A universal joint under a tilting seat keeps the seat from turning. This pivot joins the joint's bronze cross to a block under the seat, one on each side. Distances are from the joint's centre, along the pivot's axis.

- Block: from 29 to 43 mm, with an 8 mm bore. An M5 set screw at 36 mm comes in from the side, and its tip stops 3.5 mm from the axis.
- Cross: an 8 mm bore from 28 mm inward to an open window at 13 mm. The cross shifts 1 mm either way along the axis.
- The pivot must not enter the window or stand out of the block.
- It stays still in the block while the cross swings on it by 1.9 degrees each way, every 72 seconds.
- Load: 444 N across the axis. Greased.
- 10 a year.

Slow swinging under load calls for a hard, smooth pin in the bronze. The pin is turned from 420 stainless, hardened to about 50 HRC, and then ground to 7.95 mm, giving 0.05 mm of play in the 8 mm bores.

At 26 mm long it starts flush with the block's outer face and ends at 17 mm. That leaves 11 mm in the cross, and 10 mm when the cross has shifted away. The pin's end has a 0.5 mm chamfer, so 9.5 mm of that bears, and the pressure on the bronze is 444 / (8 × 9.5) = 5.8 MPa at worst. The end stays at least 3 mm short of the window.

A groove round the pin, 7 mm in diameter and 5.4 mm wide, lies 7 mm from the outer end, under the set screw. The screw's tip stands in it and holds the pin endways. Because the groove runs all round, the pin can go in at any angle, and any burr from the screw stays below the ground surface.

CAD program (FreeCAD, mm):

```python
"""Roll pin: a solid pivot. Its outer end lies on z = 0, 43 mm from the joint's centre, and z points inward."""

import FreeCAD as App
import Part
from FreeCAD import Vector

RUNNING_PLAY = 0.05
PIN_GROOVE_D, PIN_GROOVE_W = 7, 5.4
PIN_D = 8
ROLL_PIN_L = 26
BLOCK_SIZE = (14, 48, 20)

ROLL_PIN = (ROLL_PIN_L, BLOCK_SIZE[0] / 2)


def pivot_pin(length, groove_z, edge=0.5):
    """A set screw's tip stands in the groove."""
    pin = Part.makeCylinder((PIN_D - RUNNING_PLAY) / 2, length)
    pin = pin.makeChamfer(edge, [e for e in pin.Edges if isinstance(e.Curve, Part.Circle)])
    base = Vector(0, 0, groove_z - PIN_GROOVE_W / 2)
    groove = Part.makeCylinder(PIN_D, PIN_GROOVE_W, base).cut(
        Part.makeCylinder(PIN_GROOVE_D / 2, PIN_GROOVE_W, base)
    )
    return pin.cut(groove)


result = pivot_pin(*ROLL_PIN)
Part.show(result)
```
